- Closes the magnetic circuit of an outrunner's bell and carries its magnets.
- Heights are from the motor's mounting face.
- Fourteen magnets, each 9 mm wide and 9 mm high, sit inside from 12 to 21 mm. Their outer faces lie on a radius of 30.97 mm and are glued.
- Flux density at the magnets: about 1 T.
- An aluminium cap closes the top. Its spigot, 62.08 mm h7, reaches down from 23.5 to 20 mm, with notches that take the magnets' top 1 mm, and its shoulder rests on the ring at 23.5 mm. It is pressed in with retaining compound. The joint must stay tight at -20 °C.
- Below, keep at least 9.5 mm above the mounting face, so that a wire cover can be slid out.
- 10,500 rpm; 1.1 N m passes to the cap.
- 8,000 a year, used outdoors.

Flux sets the wall. Half of each magnet's flux turns into the ring on either side, so with a 2 mm wall and a 13 mm length the steel carries 1 × 4.5 × 9 / (2 × 13) = 1.56 T. A 1.5 mm wall would have to carry 2.1 T and would saturate. Plain S235 is magnetic enough and cheap.

The ring is therefore 62 mm inside and 66 mm outside, from 10.5 to 23.5 mm. It covers the magnets with 1.5 mm to spare below.

Bore and outside are turned in one chucking. The bore is then ground to between 61.98 and 62.00 mm, because it takes the cap's press fit. For this a collet holds the ring all round by its outside, so the two still run true to each other. The spigot is 0.05 to 0.10 mm larger than the bore. In frost the aluminium shrinks 62 × 11.6e-6 × 40 = 0.029 mm more than the steel, which leaves at least 0.021 mm, so the joint stays tight. A chamfer of 0.3 mm at the top of the bore leads the spigot in. The outside and the lower face are painted against rust. The bore stays bare for the press fit and the glue; once the magnets are in, the steel between and below them gets a thin coat of lacquer.

CAD program (CadQuery, mm):

```python
"""Flux ring."""

import cadquery as cq

BELL_D = 66
RING_BORE, RING_Z, RING_TOP = 62, 10.5, 23.5  # a wall of 2 carries the magnets' flux below the steel's knee


def turned(profile):
    """Revolves a profile of (radius, z) about z."""
    return cq.Workplane("XZ").polyline(profile).close().revolve(360, (0, 0, 0), (0, 1, 0))


r, bore = BELL_D / 2, RING_BORE / 2
ring = turned([(bore, RING_Z), (r - 0.3, RING_Z), (r, RING_Z + 0.3), (r, RING_TOP - 0.3), (r - 0.3, RING_TOP), (bore + 0.3, RING_TOP), (bore, RING_TOP - 0.3)])

result = ring
```
